An underwater camera box hangs from a boat's crossbar on a pair of these, one left and one right of the box's middle. Four a year.

Zero is the top of the box's lid, below the crossbar's centre line; y is from the box's middle.

- **Crossbar:** 30 mm square tube, running athwartships. At the deepest setting its centre is at z = 201. An M8 bolt passes through it fore and aft at y = 30.
- **Lid:** M5 bolts at x = ±30, y = 29. Cable fittings, 22 mm across, stand at x = ±59, y = 0 and at x = 59, y = ±56, so keep clear.
- **Height:** the box must go up by at least 50 mm in steps.
- **Stay:** a diagonal brace holds the box sideways. It bolts to one of the pair, M8, always 80 mm below the crossbar's centre.

The box weighs 2 kg. Tow drag is 60 N aft, 36 mm below the lid, shared by the pair. Salt water.

Drag pushes the box aft, across the crossbar, where a plain strip would bend easily. So I fold two strips, a web and a foot from one 3 mm sheet of 5052-H32, laser cut and anodised. The web stands edge on to the flow and joins the strips in front of and behind the tube.

The strips are 24 mm wide with eight holes at 20 mm pitch. The upper four give 60 mm of height in four settings; the lower four meet the stay, 80 mm below. The web ends 3 mm under the crossbar at the highest setting.

At the deepest setting 63 mm of strip is free. Each carries 15 N, bending it with up to 0.47 N m. Near a hole, with the pull added, that is about 23 MPa before local peaks, far below yield.

Below, the web narrows to 21 mm and spreads to a foot 80 x 30 mm for the two M5 bolts, clear of the cable fittings.

The part in CadQuery (millimetres):

```python
"""Hanger. The web's back is y = 0 here, 10 mm out from the box's middle; both strips and the foot are folded towards +y."""

import cadquery as cq

CLEAR = {2.5: 2.9, 3: 3.4, 4: 4.5, 5: 5.5, 6: 6.6, 8: 8.5}  # clearance holes, by thread
BAR = 30
BAR_Z = 336
BAR_PITCH = 30
BOX_Z = 65
BOX_H = 67
BOX_LID_T = 3
BOX_TOP = BOX_Z + BOX_H + BOX_LID_T
HANGER_W, HANGER_T, HANGER_R, HANGER_PITCH, HANGER_HOLES, HANGER_OVER = 24, 3, 3, 20, 8, 13  # the window stands 80, 60, 40 or 20 deep
WEB_Y, WEB_TOP, WEB_RELIEF = 10, BAR_Z - BAR / 2 - 3 * HANGER_PITCH - 3, 1.5  # at the highest setting it still clears the crossbar
HANGER_FOOT_L, HANGER_FOOT_W, HANGER_FOOT_RISE = 80, 30, 14  # the web spreads to a foot
HANGER_FOOT_BOLTS = [(x, y) for x in (-30, 30) for y in (-29, 29)]  # through the lid, apart from the screws that press its seal

HANGER_ZS = [BAR_Z - BOX_TOP - k * HANGER_PITCH for k in range(HANGER_HOLES)]
STRIP_Y, STRIP_Z, STRIP_TOP = BAR_PITCH - WEB_Y, HANGER_ZS[-1] - HANGER_OVER, HANGER_ZS[0] + HANGER_OVER
HANGER_FOOT_HOLES = [(x, y - WEB_Y) for x, y in HANGER_FOOT_BOLTS if y > 0]


def hanger_spread():
    """The web below the strips, in (x, z), with a relief under each of their bends."""
    neck = BAR / 2 - HANGER_R - WEB_RELIEF
    relief = 1.4
    return (
        cq.Workplane("XZ")
        .lineTo(HANGER_FOOT_L / 2, 0)
        .lineTo(HANGER_FOOT_L / 2, HANGER_FOOT_RISE)
        .lineTo(neck, STRIP_Z - 10)
        .lineTo(neck, STRIP_Z - relief)
        .tangentArcPoint((neck - relief, STRIP_Z), relative=False)
        .lineTo(0, STRIP_Z)
        .mirrorY()
        .extrude(-HANGER_FOOT_W)
        .edges("|Y")
        .filter(lambda e: 1 < e.Center().z < STRIP_Z - 5)
        .fillet(6)
    )


def hanger_strip():
    """A strip and its fold, in (y, z)."""
    near, far, top = STRIP_Y - HANGER_W / 2, STRIP_Y + HANGER_W / 2, WEB_TOP - BOX_TOP
    return (
        cq.Workplane("YZ")
        .polyline([(0, STRIP_Z), (far, STRIP_Z), (far, STRIP_TOP), (near, STRIP_TOP), (near, top), (0, top)])
        .close()
        .extrude(BAR, both=True)
        .edges("|X and (>Y or >Z)")
        .fillet(3)
        .edges(cq.selectors.NearestToPointSelector((0, near, top)))
        .fillet(WEB_RELIEF)
    )


def hanger_foot():
    """A bent strip: the long leg stands against y = 0, the short leg lies on z = 0 towards +y."""
    return (
        cq.Workplane("YZ")
        .polyline([(0, STRIP_Z), (0, 0), (HANGER_FOOT_W, 0), (HANGER_FOOT_W, HANGER_T), (HANGER_T, HANGER_T), (HANGER_T, STRIP_Z)])
        .close()
        .extrude(HANGER_FOOT_L / 2, both=True)
        .edges("|X and <Y and <Z")
        .fillet(HANGER_R + HANGER_T)
        .edges(cq.selectors.NearestToPointSelector((0, HANGER_T, HANGER_T)))
        .fillet(HANGER_R)
        .edges("|Z and >Y")
        .fillet(6)
    )


half, far = BAR / 2, STRIP_Y + HANGER_W / 2
inside = (
    cq.Workplane("XY", origin=(0, HANGER_T, STRIP_Z))
    .box(2 * half, far - HANGER_T, STRIP_TOP - STRIP_Z, centered=(True, False, False))
    .edges("|Z and <Y")
    .fillet(HANGER_R)
)
channel = (
    cq.Workplane("XY", origin=(0, 0, STRIP_Z))
    .box(2 * (half + HANGER_T), far, STRIP_TOP - STRIP_Z, centered=(True, False, False))
    .edges("|Z and <Y")
    .fillet(HANGER_R + HANGER_T)
    .cut(inside)
)
foot = hanger_foot().intersect(hanger_spread())

strip_holes = (
    cq.Workplane("YZ")
    .pushPoints([(STRIP_Y, z) for z in HANGER_ZS])
    .circle(CLEAR[8] / 2)
    .extrude(BAR, both=True)
)
foot_holes = cq.Workplane("XY").pushPoints(HANGER_FOOT_HOLES).circle(CLEAR[5] / 2).extrude(HANGER_T)

result = channel.intersect(hanger_strip()).union(foot).cut(strip_holes).cut(foot_holes)
```
